A belt-driven cross shaft runs between two upright plates on a mower's head. It needs a housing that holds its two bearings in line and also ties the plates together. Datum: the face of the inner plate.

- The outer plate's face is 166 mm away. Both plates have a 44 mm hole for the shaft and four M6 screws on a 74 mm circle.
- Bearings: sealed, 25 × 52 × 15. The inner one, from 0 to 15 mm, locates the shaft. The outer one must be free to move 0.8 mm each way.
- The shaft is 30 mm thick between them and turns at 3,200 rpm.
- Each bearing carries up to about 2 kN from the belts.
- Chaff and water outside.
- 300 a year.

Both bearing seats belong in one piece, because two separate housings would depend on how true the plates stand to each other. I turn it from S355, 166 mm long, with a seat bored in each end.

The inner seat is 51.98 mm, a press fit, and 15 mm deep. The outer one is 52.02 mm, so that ring slides. It is 16.6 mm deep, which gives the 15 mm bearing its 0.8 mm each way. The plates' 44 mm holes are smaller than the bearings and so keep them in.

Between the seats a 40 mm bore clears the shaft by 5 mm all round and leaves a shoulder behind each bearing. The body is 60 mm outside, with 4 mm of wall round the seats.

Flanges 88 mm across and 10 mm thick take the M6 threads. The holes lie outside the body, so each pair is drilled in line.

The model, in CadQuery:

```python
"""Shaft housing. The inner bearing locates the shaft; the outer one floats.

The origin is on the shaft's axis, midway between the plates: the inner plate's face is at z = -83, the outer one's at z = 83."""

import cadquery as cq

B6205 = (25, 52, 15)
TIGHT = 0.02  # a bearing's press fit: N7 in a hub, k5 on a journal
EASY = 0.02  # the play of a ring that slides: g6 on a standing axle, G7 in a floating seat
ARM_Y = 352
ARM_T = 10
HEAD_Y = 515
END_T = 5
FLANGE_T = 8
FLANGE_Y = HEAD_Y + END_T
BACK_Y = FLANGE_Y + FLANGE_T

CROSS_TUBE_Y = (ARM_Y + ARM_T, BACK_Y)
HOUSING_HALF, SHAFT_FLOAT = (CROSS_TUBE_Y[1] - CROSS_TUBE_Y[0]) / 2, 0.8

half = HOUSING_HALF


def end(d, depth):
    return [(30, half - 10), (44, half - 10), (44, half), (d / 2, half), (d / 2, half - depth), (20, half - depth)]


profile = end(B6205[1] + EASY, B6205[2] + 2 * SHAFT_FLOAT) + [(radius, -z) for radius, z in end(B6205[1] - TIGHT, B6205[2])[::-1]]

housing = cq.Workplane("XZ").polyline(profile).close().revolve(360, (0, 0, 0), (0, 1, 0))

# a chamfer on each square outside edge: the flanges' rims, the seats' mouths and the ends of the inner bore
housing = (
    housing.edges("%CIRCLE")
    .filter(lambda e: e.radius() > 43 or e.radius() < 21 or abs(e.Center().z) > half - 1)
    .chamfer(0.5)
)

screws = (
    cq.Workplane("XY", origin=(0, 0, -half))
    .polarArray(37, 45, 360, 4)
    .circle(6 / 2)
    .extrude(2 * half)
)

result = housing.cut(screws)
```
